Cables leave a robot's turret on its left side. Some run forward to a motor, the rest climb at the rear to the arm. They need a cover that also holds them.

Positions are from the shoulder axis, rearward and down:
- Three M6 standoffs, whose ends lie 75 mm outside the turret's flat side, at (472, 140), (472, 250) and (150, 285).
- Two cable clamps inside, with M5 threads 30 mm apart: one at (190, 268), its screws one above the other; one at (432, 175), its screws side by side.
- At the top, a bracket is screwed on from outside with four M5 screws, at 410 and 478 rearward, 74 and 106 down.
- Keep outside a 200 mm radius round the axis, where the motor and its mounting sit.
- Exposed to knocks in a packing hall; 500 a year.

The cables go two ways, so the cover is an L: an upright leg 90 mm wide at the rear and a foot reaching forward to 136 mm from the axis. Its nearest corner stays about 277 mm away from the axis, well clear of the motor.

It is laser-cut from 3 mm steel sheet and folded on a press brake, which needs no special tooling at 500 a year. S355 stands up to knocks. Lips along the rear and bottom edges stiffen it and shield the cables. They are 71 mm deep over all and end 7 mm short of the turret, so they can't rub off its paint. The foot's upper lip is 45 mm deep.

The clamps are screwed on through 5.5 mm holes, so cables and cover go on together. The bracket's four holes are tapped M5 in the sheet itself, because nuts behind them would be out of reach once it is mounted. Paint finishes it.

CAD program (CadQuery, mm):

```python
"""Turret duct."""

import math
import cadquery as cq

CLEARANCE = {4: 4.5, 5: 5.5, 6: 6.6, 8: 9, 10: 11, 12: 13.5, 16: 17.5, 20: 22}
SHEET, BEND = 3, 3  # covers: thickness and inner bend radius
DUCT_POSTS = ((472, -140), (472, -250), (150, -285))
CABLE_CLAMP = (17, 40, 30, 27)


def clamp_screws(clamp, place):
    return [(place * cq.Location((0, way * clamp[2] / 2, 0))).toTuple()[0][:2] for way in (-1, 1)]


def plain_flap(start, end, depth):
    """Bent up from the web's edge that runs anticlockwise from start to end."""
    along = cq.Vector(end[0] - start[0], end[1] - start[1], 0)
    outward = along.cross(cq.Vector(0, 0, 1)).normalized()
    outer, slant = SHEET + BEND, math.sqrt(0.5)
    return (
        cq.Workplane(cq.Plane(origin=(end[0], end[1], 0), xDir=outward, normal=along * -1))
        .moveTo(0, 0)
        .threePointArc((outer * slant, outer - outer * slant), (outer, outer))
        .lineTo(outer, outer + depth)
        .lineTo(BEND, outer + depth)
        .lineTo(BEND, outer)
        .threePointArc((BEND * slant, outer - BEND * slant), (0, SHEET))
        .close()
        .extrude(along.Length)
        .faces(">Z")
        .edges(cq.selectors.ParallelDirSelector(outward))
        .fillet(4)
    )


DUCT_SCREWS = [(x, y) for x in (410, 478) for y in (74, 106)]
DUCT_CLAMPS = {
    "left cheek": cq.Location((190, 268, 0)),
    "duct foot": cq.Location((432, 175, 0), (0, 0, 90)),
}


def turret_duct():
    """Seen from the turret: y points down."""
    web = (
        cq.Workplane("XY")
        .polyline([(400, 60), (490, 60), (490, 280), (458, 312), (136, 312), (136, 245), (400, 245)])
        .close()
        .extrude(SHEET)
        .edges(cq.selectors.NearestToPointSelector((400, 245, SHEET / 2)))
        .fillet(4)
        .faces(">Z")
        .workplane(origin=(0, 0, 0))
        .pushPoints([(x, -z) for x, z in DUCT_POSTS])
        .hole(CLEARANCE[6])
        .pushPoints(DUCT_SCREWS)
        .hole(5)
        .pushPoints([hole for place in DUCT_CLAMPS.values() for hole in clamp_screws(CABLE_CLAMP, place)])
        .hole(CLEARANCE[5])
    )
    return (
        web.union(plain_flap((490, 66), (490, 276), 65))
        .union(plain_flap((140, 245), (350, 245), 39))
        .union(plain_flap((454, 312), (140, 312), 65))
    )


result = turret_duct()
```
